Close the front and the back of a small press so that no hand gets in. The same piece should fit both sides: two per machine, four a year.

Heights are from the base plate. Two upright portals, each 12 mm thick, stand with their centres 110 mm apart. Each has M4 threads in its edge at heights 122 and 160. A 12 mm top plate, 126 mm long, joins them and ends at height 202. Below, the machine's deck sheet lies between 108.5 and 110; its cut-out leaves 7 mm in front of the portals' edges and 3 mm beyond each end of the top plate.

Someone may lean a hand on it with 100 N. Keep the gap to the deck under 6 mm. The piece comes off for service.

A flat plate does the job. I choose 3 mm 5052 aluminium, laser-cut, tumbled and anodised, with no bends, so one piece fits front and back.

It measures 126 × 102 mm. The length matches the top plate. In height it runs from 100 to 202, so its lower edge passes 8.5 mm below the deck sheet and leaves no straight way in. With 3 mm of the 7 mm cut-out filled, the gap to the deck is 4 mm.

Four 4.5 mm holes meet the portals' threads. Screwed to both portals, the plate also braces them against leaning along the track.

Between the portals 98 mm is unsupported. A 100 N push bends the plate by about 100 × 98³ / (48 × 70,000 × 230) = 0.12 mm.

CAD program (FreeCAD, mm):

```python
"""Press side."""

import FreeCAD as App
import Part
from FreeCAD import Vector

Y = Vector(0, 1, 0)
CLEAR = {3: 3.4, 4: 4.5, 5: 5.5, 6: 6.6, 8: 9}

PRESS_X = (700, 826)
PRESS_TOP = 202
PORTAL_X = (PRESS_X[0] + 8, PRESS_X[1] - 8)
PRESS_SIDE_T, PRESS_SIDE_Z, PRESS_SIDE_SCREW_Z = 3, (100, PRESS_TOP), (122, 160)

side = Part.makeBox(
    PRESS_X[1] - PRESS_X[0],
    PRESS_SIDE_T,
    PRESS_SIDE_Z[1] - PRESS_SIDE_Z[0],
    Vector(PRESS_X[0], 0, PRESS_SIDE_Z[0]),
)
holes = [
    Part.makeCylinder(CLEAR[4] / 2, PRESS_SIDE_T, Vector(x, 0, z), Y)
    for x in PORTAL_X
    for z in PRESS_SIDE_SCREW_Z
]

result = side.cut(holes)
Part.show(result)
```
